Two button cells lie face to face in a small toy, and one of these presses on each end of the pair and takes the current to the circuit board above.

Heights are in mm below the board's underside; distances are from the plane between the cells.

- Board: 1 thick, with a slot 2.6 × 0.6 centred at 6.03. The part is soldered there and must stop at the right depth.
- Cell face: at 5.4, or 5.0 with the shortest cells; centre 7.0 down, 11.6 across.
- Cells can shift 0.3 toward either contact.
- They are pushed in from below by hand, so nothing may catch on them.
- A pocket in the bay's wall is free for the part: 3.6 wide, out to 7.45, and 11 deep. From 3.4 down it is open at the back, and the body behind it is hollow out to 8.8.
- Press with at least 0.3 N on the shortest cells.
- 0.1 A at most.
- Needed: 600,000 a year.

A leaf that hangs from the board needs no fixing in the body. It is stamped from 0.15 mm spring steel, 3 mm wide, and plated to take solder. The tail narrows to 2.4 mm, and its shoulders stop under the board.

The leaf leans 5° toward the cell and touches it 7 mm down, at the middle of its face. That is its pressed shape; it is formed 7° further in, which gives 0.75 mm of preload. Its stiffness is 3 × 169/7³ = 1.5 N/mm, so it presses with about 1.1 N, and with 0.5 N on the shortest cells.

That is 0.15 mm of bend more than 0.3 N needs, but the slot leaves the strip 0.45 mm of play. Two leaves soldered 0.2 mm too far out would press the shortest cells with only about 0.2 N. So a jig holds the unloaded leaf's contact point 4.65 mm from the plane between the cells, within 0.05 mm, while the tail is soldered. The shortest cells then bend each leaf by at least 0.3 mm, which gives over 0.4 N. Formed only 6° further in, the leaf would have 0.05 mm to spare, and the jig's own error could use that up.

At the tail's width the force of 1.1 N makes 1.1 × 7/(2.4 × 0.15²/6) = 860 MPa. A cell shifted by 0.3 mm raises it to about 1,200, which hardened spring strip can take.

Below the contact point the strip turns away by 35° and runs on for 3.4 mm. This leads the cells in from below, and its tip ends in the wall's pocket, where no cell can catch it. A cell shifted by 0.3 mm pushes the tip out to about 7.8, through the pocket's open back.

CAD program (CadQuery, mm):

```python
"""Cell contact, in its pressed shape. y runs from the solder tail down the strip; the cell lies toward -z.

The origin is at the tail's upper end, 1.6 above the board's underside and 5.95 from the plane between the cells.
The free leaf leans 7 degrees further in; a jig holds its contact point 4.65 from that plane for soldering.
"""

import math

import cadquery as cq

CONTACT_T, CONTACT_W, CONTACT_R, CONTACT_TAIL_W = 0.15, 3, 0.6, 2.4
CONTACT_RUN = [(2.2, -5), (6.25, 35), (3.4, 0)]  # straight, then bend
BOARD_T = 1
PROUD = 0.6  # soldered ends above the board
CONTACT_TAIL_L = BOARD_T + PROUD


def strip_section(run, t, radius):
    """The section of a bent strip in y and z. The first straight lies along y from the origin, on z = 0."""
    y, z, angle = 0, t / 2, 0
    low, high = [], []  # start, middle and end of each bend, then the strip's end
    for length, bend in run:
        y += length * math.cos(math.radians(angle))
        z += length * math.sin(math.radians(angle))
        r = math.copysign(radius + t / 2, bend)
        centre_y = y - r * math.sin(math.radians(angle))
        centre_z = z + r * math.cos(math.radians(angle))
        for turn in (0, bend / 2, bend) if bend else (0,):
            way = math.radians(angle + turn)
            low.append((centre_y + (r + t / 2) * math.sin(way), centre_z - (r + t / 2) * math.cos(way)))
            high.append((centre_y + (r - t / 2) * math.sin(way), centre_z - (r - t / 2) * math.cos(way)))
        angle += bend
        y = centre_y + r * math.sin(math.radians(angle))
        z = centre_z - r * math.cos(math.radians(angle))

    section = cq.Workplane("YZ").moveTo(0, 0)
    for start, middle, end in zip(low[::3], low[1::3], low[2::3]):
        section = section.lineTo(*start).threePointArc(middle, end)
    section = section.lineTo(*low[-1]).lineTo(*high[-1])
    back = high[-2::-1]
    for start, middle, end in zip(back[::3], back[1::3], back[2::3]):
        section = section.lineTo(*start).threePointArc(middle, end)
    return section.lineTo(0, t).close()


contact = strip_section(CONTACT_RUN, CONTACT_T, CONTACT_R).extrude(CONTACT_W / 2, both=True)
tail_sides = (
    cq.Workplane("XY")
    .pushPoints([(s * (CONTACT_W + CONTACT_TAIL_W) / 2, 0) for s in (1, -1)])
    .box(CONTACT_W, 2 * CONTACT_TAIL_L, CONTACT_T, centered=(True, True, False))
    .edges("|Z")
    .fillet(0.2)
)
contact = contact.cut(tail_sides)

result = contact
```
